Design the driven side of a robot's forearm. It carries the elbow servo and, with an opposite side, the wrist.

- Datum: the elbow axis, along the forearm toward the hand.
- Elbow servo: shaft on the datum, pointing outward. Case 12 mm wide, from -6 to 16.4 mm; M2 ear holes at -8.8 and 19.2 mm. Its ears lie on the inner face.
- Spacer to the opposite side: 30 mm long, M3, at 27.1 mm.
- Wrist plate: 3 mm thick, 30.2 mm wide between the sides, its back at 52.5 mm. Its tab is 12 mm wide and 3 mm long, on the centreline.
- Torque at the elbow: 0.18 N m at stall.
- The shoulder servo lifts this part as well, so it must be light.
- Indoors, handled by pupils. 3,000 a year.

Weight on the arm costs payload, so I use 3 mm acrylic, which also matches the length of the wrist plate's tab. The laser cuts outline and servo window in one pass.

The window, 23 x 12.5 mm, is the weak place. Near its forward end the side is about 17 mm wide, which leaves 2.4 mm above and below. Stall torque there gives 180 N mm / 91 mm³ = 2 MPa over the whole section. The strips themselves bend more: the servo's ear screws, 28 mm apart, push with 180 / 28 = 6.4 N, so each strip passes 3.2 N along the 23 mm window. That is 3.2 x 11.5 = 37 N mm on 3 x 2.4² / 6 = 2.9 mm³, or 13 MPa, and at most 15 MPa in all. The window's sharp corners can roughly double that. Acrylic breaks at about 70 MPa, so it bears a stall, with a factor of about 2 at the corners.

The outline follows the work: 20 mm wide round the servo, about 16 mm at the spacer, and 20.6 mm again at the wrist, where a 12.1 mm slot needs material at its ends. Large radii join these widths.

The slot is only 0.1 mm over the tab, since play here would show at the fingertips. The wrist plate is 0.2 mm wider than the spacer, so the spacer's screw clamps it. A 5 mm square opening, a second 3.2 mm hole and a shallow notch at the slot complete the cut-outs.

The model, in CadQuery:

```python
"""Servo forearm."""

import cadquery as cq

THIN = 3
SNUG = 0.1  # a slot over its tab: snug as for the wrist plate here; THIN is measured for each batch of sheet
M2_HOLE = 2.2
M3_HOLE = 3.2
SERVO_L = 22.4
EAR_PITCH = 28
SERVO_AX = 6
SERVO_MID = SERVO_AX - SERVO_L / 2
EAR_XS = (SERVO_MID - EAR_PITCH / 2, SERVO_MID + EAR_PITCH / 2)
SERVO_WINDOW = (23, 12.5)
FOREARM_EDGE = [(-12, 10, 9.5), (4, 10, 30), (26, 7.6, 70), (46, 10.3, 25), (57.6, 10.3, 4)]  # from the elbow: along, across, radius
FOREARM_POST, FOREARM_SQUARE, FOREARM_EYE, WRIST_PLATE_AT, WRIST_TAB = 27.1, 39.5, 46.8, 52.5, 12


def profile(points):
    """A plate through the points; a third number rounds that corner."""
    plate = cq.Workplane("XY").polyline([p[:2] for p in points]).close().extrude(THIN)
    for x, y, r in points:
        plate = plate.edges(cq.selectors.NearestToPointSelector((x, y, THIN / 2))).fillet(r)
    return plate


def forearm_blank():
    """Along x from the elbow."""
    return (
        profile(FOREARM_EDGE + [(x, -y, r) for x, y, r in FOREARM_EDGE[::-1]])
        .faces(">Z").workplane(origin=(0, 0, 0))
        .pushPoints([(FOREARM_POST, 0), (FOREARM_EYE, 0)]).hole(M3_HOLE)
        .pushPoints([(FOREARM_SQUARE, 0)]).rect(5, 5).cutThruAll()
        .pushPoints([(WRIST_PLATE_AT + THIN / 2, 0)]).rect(THIN + SNUG, WRIST_TAB + SNUG).cutThruAll()
        .pushPoints([(WRIST_PLATE_AT - 0.5, 0)]).rect(1, 5.6).cutThruAll()
    )


def servo_seat(body):
    """Window and ear holes of a servo whose shaft lies at the elbow, its body towards the wrist."""
    return (
        body.faces(">Z").workplane(origin=(0, 0, 0))
        .pushPoints([(-SERVO_MID, 0)]).rect(*SERVO_WINDOW).cutThruAll()
        .pushPoints([(-x, 0) for x in EAR_XS]).hole(M2_HOLE)
    )


side = servo_seat(forearm_blank())

result = side
```
